The quill of a milling machine is a 180 mm steel tube in which the spindle turns; it slides up and down in the head's 180 mm bore. Its lower end needs a cap that holds the front bearing and keeps coolant and chips out.

Datum is the quill's lower face. The bearing seat is 150 mm in diameter and 42 mm deep. The bearing's outer ring is 37 mm wide and has a 135 mm raceway; it must be held against the bottom of the seat. It is a cylindrical roller bearing, so it puts no thrust on the cap.

The spindle's nose is 128.57 mm in diameter and begins 3 mm below the datum. It turns at up to 1600 rpm. The bearing is packed with grease, and flood coolant splashes from below.

When the quill is fully up, its lower face is 15 mm inside the head's bore. We need 300 caps a year.

At 1600 rpm the nose's surface runs at 10.8 m/s. A rubbing lip would heat up and wear there, right beside the bearing, so I seal with a gap. The cap's bore leaves 0.3 mm round the nose. Two grooves in it, 3 mm wide and 3.2 mm deep, slow down what splashes in, and it can drain out again downward.

A spigot fills what the 37 mm ring leaves of the 42 mm seat. That is 5 mm, but only at nominal size: the ring may be up to 0.2 mm narrower, and a 5 mm spigot then leaves it loose by as much. So the spigot is made 5.5 mm high; at assembly it is faced down to 0.02 mm more than the measured room under the ring, so that the screws clamp the ring. The spigot is 149.95 mm across, which centres the cap and keeps the gap even. Inside it is opened to 138 mm, clear of the rollers' track.

The outside is 179 mm, because the cap follows the quill up into the 180 mm bore.

Six M6 screws sit on a 165 mm circle, in the middle of the quill's 15 mm wall. Their heads are sunk below the surface. The cap is turned from C45 and blackened.

The model, in CadQuery:

```python
"""Quill cap."""

import cadquery as cq

RUN = 0.05
QUILL_D = 180
QUILL_CAP_SCREWS = 165
NOSE_D = 128.57
SPIGOT = 5.5  # as made; faced at assembly to 0.02 more than the room under the bearing's ring

profile = [
    ((NOSE_D + 0.6) / 2, -20),
    ((QUILL_D - 6) / 2, -20),
    ((QUILL_D - 1) / 2, -17),
    ((QUILL_D - 1) / 2, 0),
    ((150 - RUN) / 2, 0),
    ((150 - RUN) / 2, SPIGOT),
    (138 / 2, SPIGOT),
    (138 / 2, -2),
    ((NOSE_D + 0.6) / 2, -2),
]
cap = cq.Workplane("XZ").polyline(profile).close().revolve(360, (0, 0), (0, 1))

for z in (-16, -9):  # labyrinth grooves
    cap = cap.cut(cq.Workplane("XY", origin=(0, 0, z)).circle((NOSE_D + 7) / 2).extrude(3))

cap = (
    cap.faces("<Z")
    .workplane(origin=(0, 0, -20))
    .polarArray(QUILL_CAP_SCREWS / 2, 0, 360, 6)
    .cboreHole(6.6, 11, 8)
)

result = cap
```
